Two wheels of a toy car are driven by motor shafts that rub on top of their tyres. One spring under the axles keeps the tyres up against the shafts.

Datum: the face that the spring is mounted on, midway between the wheels; y along the axles, z up, mm.

- Mounting: two round bosses 5 across, facing down, with 2.5 screws from below, at (±6.6,0).
- Axles: 2 mm steel, turning at about 260 rpm, axis at z 7.0. They are free to touch between y ±18.4 and ±31.5.
- Each axle pivots at y ±17.5. There an eye hangs down to z 4.6.
- Lift each tyre, at y ±40.3, with about 1 N. That may change by 0.2 N as the tyre moves 0.85 up or down.
- The floor is at z -11.5.
- 10,000 a year, indoors.

One leaf can serve both wheels: a pad in the middle with an arm to each side. It is stamped from phosphor bronze 0.4 mm thick, which springs well and runs on a greased steel axle.

The arms touch the axles from y 28.5 outward, 11 mm from the pivot, while the tyre is at 22.8 mm. For 1 N at the tyre an arm must push with 1 × 22.8 / 11 = 2.1 N. Touching this far out keeps the arm long and soft, about 0.6 N/mm by estimate, so tyre movement changes the force little.

Fitted, the arms rise at 14 degrees, pass about 0.7 mm under the inner eyes (1.1 if they stayed straight, less 0.4 that they bow up under load), and end in flat lands. The tips stop at y 31, clear of the outer supports. Each arm tapers from 8 to 5 mm, as its bending moment falls toward the tip. At the root, 25.3 mm in from there, the stress is 2.1 × 25.3 / 0.213 = 250 MPa, well within spring-hard bronze.

A spring made to its fitted shape would lift nothing. For 2.1 N each arm must be bent back 2.1 / 0.6 = 3.5 mm, which is about 8 degrees. So the model shows the spring free, as it is made: the bends at the pad are 22 degrees, and those at the lands 14. The lands then stand 3.3 mm higher than when fitted, which gives 3.3 × 0.6 = 2.0 N, and 2.0 × 11 / 22.8 = 0.96 N at the tyre.

The pad is 20 × 6.4 mm, with two 2.8 mm holes.

The model, in build123d:

```python
"""Axle spring. Free, as it is made, with the pad's underside on z = 0, which is 0.4 below the face that it is mounted on;
its arms rise at 22 degrees, and fitting bends them back to 14"""

import math
from build123d import *

SCREW_CLEAR = 2.8
LEAF_T = 0.4
LEAF_ANGLE = 14  # of the fitted arms, and of the bends at the lands
LEAF_FREE = 8  # free, the arms rise by this much more
LEAF_BEND_R = 1.6
LEAF_PAD_L, LEAF_PAD_W, LEAF_SCREW_X, LEAF_CORNER_R = 20, 6.4, 6.6, 0.8
LEAF_W = (8, 5)  # of an arm, at its root and at its tip
LEAF_ROOT_Y, LEAF_LAND_Y, LEAF_TIP_Y = 4.5, 28.5, 31  # fitted
LEAF_RISE = (LEAF_LAND_Y - LEAF_ROOT_Y) * math.tan(math.radians(LEAF_ANGLE))
LEAF_SCREWS = [(way * LEAF_SCREW_X, 0) for way in (-1, 1)]


def free(y, z):
    """Where a point of a fitted arm stands when the spring is free: turned up about the bend at the pad."""
    turn, y, z = math.radians(LEAF_FREE), y - LEAF_ROOT_Y, z - LEAF_T
    return LEAF_ROOT_Y + y * math.cos(turn) - z * math.sin(turn), LEAF_T + y * math.sin(turn) + z * math.cos(turn)


def leaf_outline():
    """Seen from above: a pad for the two screws, and two tapered arms."""
    root, tip = (w / 2 for w in LEAF_W)
    quarter = [(LEAF_PAD_L / 2, LEAF_PAD_W / 2), (root, LEAF_PAD_W / 2), (tip, free(LEAF_TIP_Y, LEAF_RISE + LEAF_T)[0])]
    half = [*quarter, *[(-x, y) for x, y in reversed(quarter)]]
    return [*half, *[(-x, -y) for x, y in half]]


pad_shift, land_shift = (LEAF_T * math.tan(math.radians(bend / 2)) for bend in (LEAF_ANGLE + LEAF_FREE, LEAF_ANGLE))
with BuildPart() as leaf:
    with BuildSketch(Plane.YZ) as side:
        under = [(LEAF_ROOT_Y + pad_shift, 0), free(LEAF_LAND_Y + land_shift, LEAF_RISE)]
        over = [free(LEAF_LAND_Y, LEAF_RISE + LEAF_T), (LEAF_ROOT_Y, LEAF_T)]
        ends = [free(LEAF_TIP_Y + 1, z) for z in (LEAF_RISE, LEAF_RISE + LEAF_T)]  # the plan cuts them to length
        Polygon((0, 0), *under, *ends, *over, (0, LEAF_T), align=None)
        for corners, radius in (((under[0], over[0]), LEAF_BEND_R + LEAF_T), ((under[1], over[1]), LEAF_BEND_R)):
            fillet([side.vertices().sort_by_distance(corner)[0] for corner in corners], radius)
        mirror(about=Plane.YZ)
    extrude(amount=LEAF_PAD_L, both=True)
    with BuildSketch() as plan:
        Polygon(*leaf_outline(), align=None)
        fillet(plan.vertices().filter_by_position(Axis.Y, -LEAF_ROOT_Y, LEAF_ROOT_Y), LEAF_CORNER_R)
        with Locations(*LEAF_SCREWS):
            Circle(SCREW_CLEAR / 2, mode=Mode.SUBTRACT)
    extrude(amount=LEAF_TIP_Y, mode=Mode.INTERSECT)

result = leaf.part
```
